Fertiliser granules fall through a window onto a fluted roller, which doses them by its turns. At each side of the window something has to strike the flutes off level without jamming or crushing a granule. With two rollers, that makes four pieces a year.

Measured from the roller's axis, z up:
- Roller: 24 mm across, with flutes 5.5 mm deep, about 75 rpm.
- Granules: up to 4 mm.
- Window: 24 mm long along the roller, with flat walls at 10 mm to either side. The walls reach from z 15 to z 24.5; below them the chamber widens.
- The hopper's outlet above is 16 mm wide, and its flow should not be narrowed.
- Dry, abrasive and slightly greasy fertiliser dust.

A hard edge would shear a granule that stands half out of its flute, or stall the motor. So the lip is rubber and bends aside.

The walls stand 20 mm apart and the outlet is 16 mm wide, which leaves exactly 2 mm for each lip. NBR sheet of that thickness stands grease, and a plain rectangle is quickly cut by laser.

It is 15.3 mm high. The upper 9.5 mm are glued to the window's wall, and the lower 5.7 mm hang free into the chamber, where they can yield. At the lip's inner face the roller's surface stands at z 8.9, and the tip ends 0.3 mm above it. That is far too narrow for a granule, yet the rubber doesn't rub on the roller all day.

Along the roller it is 23.4 mm, so 0.3 mm stays free at each end and the lip doesn't bind on the window's end walls as it bends.

The model, in OpenSCAD:

```openscad
// Meter lip. Hangs from the window's wall to the roller. It strikes the flutes off level, and bends aside for a granule that stands proud.
// Drawn lying flat: x is the height above the roller's axis, y runs along the roller, and z goes from the lip's inner face to the window's wall.

$fn = 96;

PRINT_PLAY = 0.3;  // on each side of what goes into a printed piece
RUBBER = 2;
APRON_Z = [56, 184];
METER_Z = 160;
OUTLET = [16, 24];
ROLLER_D = 24;

METER_TOP = APRON_Z[1] + 0.5 - METER_Z;
LIP_TIP = sqrt(pow(ROLLER_D, 2) - pow(OUTLET[0], 2)) / 2 + PRINT_PLAY;
LIP_WIDTH = OUTLET[1] - 2 * PRINT_PLAY;

module lip() {
    translate([LIP_TIP, -LIP_WIDTH / 2, 0])
        cube([METER_TOP - LIP_TIP, LIP_WIDTH, RUBBER]);
}

lip();
```
